Background: two chain sheaves hang below a forklift mast's crosshead. Each turns on a pin held by a plate on either side. Design that plate.

Requirements:
- The pin's axis lies 70 mm below the crosshead's flat underside and 37 mm behind its front edge. Nothing may pass that edge.
- Pin diameter 24.98 mm; it must slide out for service.
- On one side, a keeper for the pin is held by an M6 screw 35 mm above the axis.
- The chain pulls down on both sides of the sheave with 10.8 kN each, shared by two plates.
- The same plate on both sides of both sheaves: 480 a year.

Each plate carries 2 x 10.8 / 2 = 10.8 kN, straight down from the crosshead. A flat plate in tension is enough, cut from 12 mm S355 and welded along its top edge.

Beside the pin the plate is about 70 mm wide. Less the hole, 45 x 12 mm remain, with 20 MPa. The pin presses its hole with 10,800 / (25 x 12) = 36 MPa. Below the hole 19 mm of steel are left, which shear at 23 MPa. These low figures suit a part that is loaded at every lift and that holds the load up.

The hole is 25.2 mm, so the pin slides out. The front edge is vertical and stops 3 mm behind the crosshead's. The rear edge widens upward, which makes the weld 76 mm long. The lower corners are rounded to 28 mm.

Every plate has the M6 thread, though only one of each pair uses it. That keeps them all alike.

CAD program (CadQuery, mm):

```python
"""Sheave hanger, drawn flat: x points forward, and heights (z in the names) run along y.

The origin lies on the floor under the truck's front axle. The crosshead's underside is at HEAD_Z, its front edge at x = 142.
"""

import cadquery as cq

HEAD_Z = 1965
SHEAVE = (105, 1895)

HANGER_T = 12

x, z = SHEAVE

result = (
    cq.Workplane("XY")
    .polyline([(x - 42, HEAD_Z), (x - 34, z - 32), (x + 34, z - 32), (x + 34, HEAD_Z)])
    .close()
    .extrude(HANGER_T)
    .edges("|Z")
    .edges("<Y")
    .fillet(28)
    .faces(">Z")
    .workplane(origin=(0, 0, HANGER_T))
    .pushPoints([SHEAVE])
    .hole(25.2)
    .pushPoints([(x, z + 35)])
    .hole(6)
)
```
